An ankle drive in a robot's calf pulls a link through this arm. The drive's output face is z = 0: a 23 mm pilot recess 1.5 mm deep, six M3 threads on a 28.5 mm circle at 30 degrees and every 60 from there, and three 3 mm pins on a 15 mm circle at 0, 120 and 240 degrees that stand out 3 mm. The link's ball joint sits 45 mm from the axis at 0 degrees, on the arm's far side. It is 19 mm wide, so its middle is 9.5 mm off the arm, and an M6 x 25 screw comes through it from outside. The drive's peak is 36 N m, which is 800 N at the ball when the link pulls squarely. Yearly need: 800.

The arm is a tapered plate, 6 mm thick, milled from 7075. Pilot, pin holes, the eye's M6 thread and outline come from one set-up, so the throw of 45 mm holds.

Round the output it has a 19 mm radius, which leaves 1.6 mm outside the counterbores of the M3 screws. The three pins can carry the torque alone: 36 / (3 x 0.0075) = 1,600 N each, over 4.3 mm of plate and pilot, or 124 MPa.

The ball stands off the plate, so the pull also twists the arm: 800 N x 12.5 mm = 10 N m about its own length. Just behind the eye, where the arm is 19.5 mm wide, that gives about 50 MPa in shear, low for 7075. The eye has an 8 mm radius and an M6 thread through the full 6 mm, which takes all that the screw has left beyond the ball joint.

The model, in build123d:

```python
"""Crank."""

import math
from dataclasses import dataclass
from build123d import *

SLIP = 0.02
BOND = 0.05
LEAD_IN = 0.4
CLEAR = {2: 2.4, 3: 3.4, 4: 4.5, 5: 5.5, 6: 6.6}  # ISO 273 medium
COUNTERBORE = {2: 5, 3: 6.2, 4: 7.6, 5: 9.2}
SUNK = 2.24  # ISO 10642 head, in diameters
UP = (Align.CENTER, Align.CENTER, Align.MIN)


@dataclass(frozen=True)
class Output:
    """An output flange on its crossed roller bearing."""
    bearing: tuple  # bore, outside, width
    head_d: float
    head: float
    pilot: float
    screw: int
    circle: float
    seat: float  # a link's thickness under its screw heads
    screw_length: int
    dowel: float  # the planet pins run on through the flange into the link
    dowel_circle: float
    carrier_screw: tuple
    bore: float


PILOT_DEPTH = 1.5
OUT_SMALL = Output((25, 41, 8), 33, 6.5, 23, 3, 28.5, 3.5, 8, 3, 15, (3, 16), 7)
CRANK = 45
CRANK_T = 6


def polar(r, degrees):
    return (r * math.cos(math.radians(degrees)), r * math.sin(math.radians(degrees)))


def ring(d, count, start=None):
    """Spots on a bolt circle, half a step off the x axis unless start says otherwise."""
    return [polar(d / 2, (180 / count if start is None else start) + 360 * i / count) for i in range(count)]


def plan(z):
    """Sketch plane (x, y) at height z; it extrudes toward +z."""
    return Plane.XY.offset(z)


def closed(arcs):
    """A face from arcs (start, middle, end) and corners (point,), joined by straight lines."""
    edges = []
    for this, following in zip(arcs, arcs[1:] + arcs[:1]):
        if len(this) == 3:
            edges.append(Edge.make_three_point_arc(*this))
        if (following[0] - this[-1]).length > 1e-6:
            edges.append(Edge.make_line(this[-1], following[0]))
    face = Face(Wire(edges))
    return face if face.normal_at().Z > 0 else -face


def belt(*circles, mode=Mode.ADD):
    """The outline of a belt run anticlockwise round circles (x, y, r); a negative radius makes a hollow."""
    spans = []
    for (x0, y0, r0), (x1, y1, r1) in zip(circles, circles[1:] + circles[:1]):
        spans.append(math.degrees(math.atan2(y1 - y0, x1 - x0) - math.acos((r0 - r1) / math.hypot(x1 - x0, y1 - y0))))
    arcs = []
    for i, (x, y, r) in enumerate(circles):
        wrap = (spans[i] - spans[i - 1]) % math.copysign(360, r)
        arcs.append(tuple(Vector(x, y) + Vector(*polar(r, spans[i - 1] + wrap * t)) for t in (0, 0.5, 1)))
    add(closed(arcs), mode=mode)


def turned(*corners, on=Plane.XY, mode=Mode.ADD):
    """Revolves corners (r, z) about the plane's normal; a corner (r, z, c) is chamfered."""
    points, path = [Vector(c[0], 0, c[1]) for c in corners], []
    for i, (corner, p) in enumerate(zip(corners, points)):
        path += [p + (q - p).normalized() * corner[2] for q in (points[i - 1], points[(i + 1) % len(points)])] if len(corner) == 3 else [p]
    revolve(Face(Wire.make_polygon(path)).moved(on.location), Axis(on.origin, on.z_dir), mode=mode)


def posts(plane, d, height, spots=((0, 0),), mode=Mode.ADD):
    """Round bosses on a plane; a negative height runs against its normal."""
    with Locations(plane.offset(min(height, 0))), Locations(*spots):
        Cylinder(d / 2, abs(height), align=UP, mode=mode)


def holes(plane, d, depth, spots=((0, 0),)):
    posts(plane, d, depth, spots, Mode.SUBTRACT)


def counterbored(seat, size, grip, above, spots):
    """Holes for cap screws whose heads bear on the plane seat: grip is the way of the shank, above the room for the head."""
    holes(seat, CLEAR[size], grip, spots)
    holes(seat, COUNTERBORE[size], -math.copysign(above, grip), spots)


def countersunk(plane, size, depth, spots):
    holes(plane, CLEAR[size], depth, spots)
    radii = (SUNK * size / 2, CLEAR[size] / 2)
    cone = radii[0] - radii[1]
    with Locations(plane.offset(0 if depth > 0 else -cone)), Locations(*spots):
        Cone(*(radii if depth > 0 else radii[::-1]), cone, align=UP, mode=Mode.SUBTRACT)


def flange_seat(out, face, thick, sunk=0, dowel_depth=None):
    """What a link needs on an output flange: pilot, dowel holes and six screw holes. The plane's normal points into the link."""
    high = PILOT_DEPTH - 0.2
    turned((0, 0), (0, -high), ((out.pilot - SLIP) / 2, -high, LEAD_IN), ((out.pilot - SLIP) / 2, 0), on=face)
    holes(face.offset(-high), out.dowel + BOND, high + (dowel_depth or thick), ring(out.dowel_circle, 3, 0))
    if sunk:
        holes(face.offset(sunk), 12, thick, ring(out.circle, 6))
        countersunk(face.offset(sunk), out.screw, -sunk, ring(out.circle, 6))
    else:
        counterbored(face.offset(out.seat), out.screw, -out.seat, thick, ring(out.circle, 6))


with BuildPart() as crank:
    with BuildSketch():
        belt((0, 0, 19), (CRANK, 0, 8))
    extrude(amount=CRANK_T)
    flange_seat(OUT_SMALL, Plane.XY, CRANK_T)
    holes(plan(0), 6, CRANK_T, [(CRANK, 0)])

result = crank.part
```
